Two arc magnets are glued into a motor can, and something has to push them apart against a stop on the far side while the glue sets, and go on doing so if the glue ever lets go. That is this part; a few newtons are enough.

It sits between two flat, parallel magnet faces 11 mm apart. The faces are 17 mm long and lie from 10.6 to 15.0 mm off the motor's axis, measured outwards along the middle of the gap. Inside them a rotor of 23 mm diameter turns at 9,940 rpm, and outside them is the can's 32 mm bore. The part goes in from the open rear end and must not stand out beyond the magnets there, where the brush gear follows. It will get warm and must never work loose into the rotor. Make 50,000 a year.

A hairpin of round wire does this with one bend and no tool of its own shape. It is bent from 1 mm spring steel: two 9 mm legs joined by a half circle of 5 mm radius on the wire's centre line.

Fitted, it measures 11 mm over the legs and 14.5 mm in length, so it lies wholly within the magnets' 17 mm. Placed 13 mm from the axis, the wire bears near the middle of the magnet faces and stays 1 mm clear of the rotor. The legs go in first, and the round end is left towards the assembler.

I estimate about 3.5 N at the leg tips for each millimetre that the legs are closed. The bend then sees 3.5 x 14 / 0.098 = 500 MPa, which hard spring wire bears. The shape is the fitted one. The free opening must be wider, and its preload is to be settled by test.

CAD program (OpenSCAD, mm):

```openscad
// Magnet clip, in its fitted shape.
//
// The origin is the centre of the bend. The legs point along +Z, into the can;
// the motor's axis runs parallel to Z, 13 mm away along Y.

$fn = 96;

magnet_gap = 11;
clip_wire = 1;
clip_leg = 9;
clip_bow = (magnet_gap - clip_wire) / 2;
eps = 0.01;

module leg() {
    translate([0, 0, -eps])
        cylinder(d = clip_wire, h = clip_leg + eps);
}

module bend() {
    rotate([-90, 0, 0])
        rotate_extrude(angle = 180)
            translate([clip_bow, 0])
                circle(d = clip_wire);
}

union() {
    for (x = [-clip_bow, clip_bow])
        translate([x, 0, 0])
            leg();
    bend();
}
```
